Bearing unit for a rice feed shaft, passing from a dry gear space into a steamy well. Two per machine, 4,000 a year.

Measure along the shaft from the outer face of a 4 mm drive plate, outward positive. The plate has a 34 mm bore, and three M4 threads on a 42 mm circle. On the well side, a silicone grommet of 33 mm bore must seal round the unit between −16.5 and −19; a turning coupling of 25 mm starts at −19.5. Outside, a gear starts at +10. Retaining ring and screw heads need 3.2 in front of it.

The shaft is 12 mm, in two 6001 bearings (12 x 28 x 8) set side by side, with a shoulder at −11. Further in, its 15 mm track runs in a 15 x 24 x 5 lip seal. In a jam the gear pushes sideways with 236 N at +17.

The gear overhangs, so the outer bearing takes most: 236 × 24/8 = 708 N. On a seat 28 mm wide and 8 long that is about 3 MPa, easy for aluminium 6061-T6. The part is round and its bores must share one axis, so it is turned from bar. 

The body is 33.96 mm, a close fit in the plate's bore, and stretches the 33 mm grommet by about 1 mm. It ends at −19, which leaves 0.5 mm to the coupling.

The 28 mm seat runs 16 mm deep from the outer end, so both bearings go in from one side and end flush. About 3 mm of wall remains round them. Behind it lies the seal's 24 mm seat, and then a 2 mm lip with an 18 mm hole.

Outside, a 50 mm flange, 5 mm thick, bears on the plate. Three 4.5 mm holes take the screws.

The part in OpenSCAD (millimetres):

```openscad
// Feed housing. z runs outward from its well end: z = 0 lies at -19 from the drive plate's outer face, and that face at z = 19.
// FRAME_X, DRIVE_FACE and HOUSING_X count from the machine's middle.

$fn = 96;
eps = 0.01;

function polar(centre, radius, angle) =
    [centre[0] + radius * cos(angle), centre[1] + radius * sin(angle)];

FRAME_X = 138;
DRIVE_T = 4;
DRIVE_FACE = FRAME_X + DRIVE_T;
FEED_BEARING = [12, 28];
BEARING_W = 8;
HOUSING_X = 123;
HOUSING_L = 24;
HOUSING_D = 34;
HOUSING_FLANGE = 50;
HOUSING_PCD = 42;
SEAL = [15, 24, 5];  // lip seal
HOUSING_HOLES = [for (a = [90, 210, 330]) polar([0, 0], HOUSING_PCD / 2, a)];

module housing_profile(bearing) {
    seat = bearing[1] / 2;
    body = HOUSING_D / 2 - 0.02;
    rim = HOUSING_FLANGE / 2;
    end = HOUSING_L;
    step = DRIVE_FACE - HOUSING_X;
    floor_z = end - 2 * BEARING_W;

    polygon([
        [9, 0], [body - 0.5, 0], [body, 0.5], [body, step],
        [rim, step], [rim, end],
        [seat + 0.4, end], [seat, end - 0.4], [seat, floor_z],
        [SEAL[1] / 2, floor_z], [SEAL[1] / 2, 2], [9, 2]
    ]);
}

difference() {
    rotate_extrude()
        housing_profile(FEED_BEARING);
    for (p = HOUSING_HOLES)
        translate([p[0], p[1], HOUSING_L - 7])
            cylinder(r = 2.25, h = 7 + eps);
}
```
